Behind the beam of a cutting machine, a cable chain rolls out and back with the carriage. Two of these parts, end to end, carry the chain's lower run and the hoses that lead to it.
- Chain: 100 mm wide, 68 mm high, 1.9 kg per metre before hoses. It must lie down in the same place every time.
- Three arms support each part at −750, 0 and 750 mm from its middle, each with M5 threads 20 mm either side of the centreline. The next part's arms repeat 2,000 mm further on.
- The chain's fixed end takes two M5 screws, 952 mm from the middle of one part and 22 mm either side of the centreline.
- Hose bundles up to 30 mm across are tied to stick-on mounts 28 mm square.
- The beam's back is 68 mm from the centreline.
- Scale dust falls in.
- 400 a year.

The chain needs a flat floor to lie on and something at each side to bring it back into line. A U of 2 mm DC01 sheet gives both, with two bends and no welding.

Inside, it is 116 mm wide, which leaves the 100 mm chain 8 mm each side. The outside is 120 mm, so it clears the beam by 8 mm. The sides rise 24 mm above the floor, enough to guide the chain's lower third.

The sides also carry the load between arms. A flat strip has a second moment of area of 120 × 2³ / 12 = 80 mm⁴; with the sides it is about 16,000 mm⁴, so the floor stays straight over 750 mm.

Each piece is 2,000 mm long and meets the next end to end. Both get the same eight holes: six for the arms and two for the chain's fixed end. One piece leaves those two unused, which saves keeping a second part.

The model, in OpenSCAD:

```openscad
// Trough. Its middle is x = 0 and its centreline y = 0; z is the height above the shop's floor, so its underside is at 1005.

$fn = 96;
eps = 0.01;

BOTH = [-1, 1];
CLEAR_5 = 5.5;
CHAIN_R = 34;
CHAIN_FIXED = [1842, 1041];
CHAIN_ANCHOR_HOLES = [for (s = BOTH) [60, s * 22]];
TROUGH_LENGTH = 2000;
TROUGH_HALF = 60;
TROUGH_DEPTH = 24;
TROUGH_T = 2;
TROUGH_X = [950, 2950];
TROUGH_Z = CHAIN_FIXED[1] - CHAIN_R;
TROUGH_ARMS = [-750, 0, 750];
TROUGH_HOLE_Y = 20;

bottom = TROUGH_Z - TROUGH_T;
top = TROUGH_Z + TROUGH_DEPTH;
holes = concat(
    [for (x = TROUGH_ARMS, s = BOTH) [x, s * TROUGH_HOLE_Y]],
    [for (p = CHAIN_ANCHOR_HOLES) p + [CHAIN_FIXED[0] - TROUGH_X[0], 0]]
);

// A rectangle with its two lower corners rounded.
module round_bottomed(half, low, high, radius) {
    hull() {
        for (s = BOTH)
            translate([s * (half - radius), low + radius])
                circle(radius);
        translate([-half, high - 1])
            square([2 * half, 1]);
    }
}

// The section of a sheet bent into a channel, with the given inner radius.
module bent(half, low, high, t, radius) {
    difference() {
        round_bottomed(half, low, high, radius + t);
        round_bottomed(half - t, low + t, high + eps, radius);
    }
}

module drill(d, starts, z, depth) {
    for (p = starts)
        translate([p[0], p[1], z - eps])
            cylinder(d = d, h = depth + 2 * eps);
}

difference() {
    rotate([90, 0, 90])
        linear_extrude(TROUGH_LENGTH, center = true)
            bent(TROUGH_HALF, bottom, top, TROUGH_T, TROUGH_T);
    drill(CLEAR_5, holes, bottom, TROUGH_T);
}
```
